- Job: close the hollow top of a small drone's propeller hub, and finish it with a smooth nose.
- Hub: its top face is the datum, 9.9 mm across. A round spigot stands 2 mm above it: a neck 7.64 mm across up to 0.9 mm, then a head 8.04 mm across, tapering at its tip. A moulding stub inside the spigot reaches the same 2 mm height.
- Motion: turns with the hub at up to 6,300 rpm, in either sense, so it must stay balanced.
- Fitting: pushed on by hand from above, after the propeller; it must stay on in flight and in a rough landing.
- Outdoors, knocked now and then.
- 200,000 a year, at the lowest cost.

A body of revolution is balanced by its shape, so the cap is a plain dome, 7.6 mm high, whose foot matches the hub's 9.9 mm.

The spigot's neck invites a snap fit, which saves a screw or glue. Inside the rim runs a bead 7.6 mm across under an 8.0 mm bore. The bead drops into the neck below the spigot's head, and a small lead-in helps it over.

The bead is an undercut, and at this price I don't want a collapsing core. Its ledge is only 0.2 mm, so the rim has to stretch by 0.4 / 7.6, about 5%, to strip off a plain core. Polypropylene does that and springs back, and it won't crack when the nose hits the ground.

The wall is 0.8 to 0.9 mm at the bore and 1.1 mm at the crown. The inside is 6.5 mm high, well clear of the stub.

The model, in OpenSCAD:

```openscad
// Propeller cap.

$fn = 96;

LEAD_IN = 0.3;
HUB_D = 10;
HUB_TOP = 36.2;
CAP_TOP = 43.8;
CAP_BORE = 8;
CAP_BEAD = 0.2;
SPIGOT_H = 2;

height = CAP_TOP - HUB_TOP;
curve_steps = 48;
eps = 0.01;

// Points along a cubic Bezier curve, both ends included.
function bezier(a, b, c, d) = [
    for (i = [0 : curve_steps])
        let (t = i / curve_steps, s = 1 - t)
            s * s * s * a + 3 * s * s * t * b + 3 * s * t * t * c + t * t * t * d
];

// The cap's bore from its rim upward: a bead that snaps into the neck of the hub's spigot.
function bead_line() =
    let (bore_r = CAP_BORE / 2, bead_r = CAP_BORE / 2 - CAP_BEAD)
        [[bead_r, LEAD_IN], [bead_r, 0.9], [bore_r, 0.9 + CAP_BEAD], [bore_r, SPIGOT_H - 0.5]];

module cap_room() {
    crown = height - 1.1;
    bore_r = CAP_BORE / 2;
    rotate_extrude()
        polygon(concat(
            [[0, -eps], [bore_r + 0.1, -eps], [bore_r + 0.1, 0]],
            bead_line(),
            bezier([bore_r, SPIGOT_H], [bore_r - 0.2, 0.65 * crown], [0.65 * bore_r, crown], [0, crown])
        ));
}

module cap() {
    difference() {
        rotate_extrude()
            polygon(concat(
                [[0, 0]],
                bezier([HUB_D / 2 - 0.05, 0], [HUB_D / 2 - 0.15, 0.55 * height], [0.36 * HUB_D, height], [0, height])
            ));
        cap_room();
    }
}

cap();
```
